All cables from the control cabinet enter a robot's base through this plate, which closes the connector box at the back.

Positions are from the middle of the box's opening, across and up, in mm.

- The opening is 188 × 94. The flat iron face round it is 214 × 120, with M4 threads at (±100, ±52) and (0, ±52).
- Two heavy-duty sockets stand at (±48, 0), in line with their cable clamps. Each has a 34 × 64 body that passes through, a 43 × 93 flange, and four M4 screws on 32 × 83.
- A 42 × 84 battery board stands 10 behind the plate, on M3 spacers on 32 × 74.
- Two M16 air unions with 21 mm hexagons need places.
- The plate must be bonded to earth by an M5 ring terminal.
- Plugs are pulled by hand. 500 a year.

Most of what this plate holds is screwed on, so I want threads in the sheet and few loose nuts inside the box. At 4 mm thick, DC01 steel gives an M4 almost six turns and an M5 five. The same thickness stands up to the pull on the plugs.

The blank is 210 × 116 mm and overlaps the opening by 11 mm all round. The laser cuts the outline, six 4.5 mm fixing holes and two 35 × 65 mm socket windows, which leave 0.5 mm round each body. The M3, M4 and M5 holes are then drilled and tapped.

The board goes in the middle, where the space between the sockets is free. The unions take the lower outer corners, at (±81, −33), in 16.4 mm holes. There the hexagons clear the socket flanges by 1 mm, but only with a flat turned to the flange: a corner would overlap it by 0.6 mm. So each union is held that way while its nut is tightened, before the sockets go on and take the spanner's room. The earth thread is at (−81, 30), and a toothed washer bites through the paint.

The part in OpenSCAD (millimetres):

```openscad
// Connector plate.

$fn = 96;

function grid(a, b) = [for (p = [[-1, -1], [1, -1], [1, 1], [-1, 1]]) [p[0] * a / 2, p[1] * b / 2]];

clear_m4 = 4.5;

panel_wide = 210;
panel_high = 116;
panel_thick = 4;
panel_screws = concat(grid(200, 104), [[0, -52], [0, 52]]);
panel_sockets = [-48, 48];
panel_air = [[-81, -33], [81, -33]];
socket_screws = grid(32, 83);  // heavy-duty housing, size 10 B
board_holes = grid(32, 74);
panel_earth = [[-81, 30]];

module discs(d, at) {
    for (p = at) translate(p) circle(d = d);
}

module centred(long, wide, r) {
    offset(r = r) square([long - 2 * r, wide - 2 * r], center = true);
}

module connector_plate_flat() {
    difference() {
        centred(panel_wide, panel_high, 4);
        discs(clear_m4, panel_screws);
        discs(16.4, panel_air);
        for (u = panel_sockets) translate([u, 0]) {
            centred(35, 65, 2);
            discs(4, socket_screws);
        }
        discs(3, board_holes);  // standoffs
        discs(5, panel_earth);  // earth stud
    }
}

linear_extrude(height = panel_thick) connector_plate_flat();
```
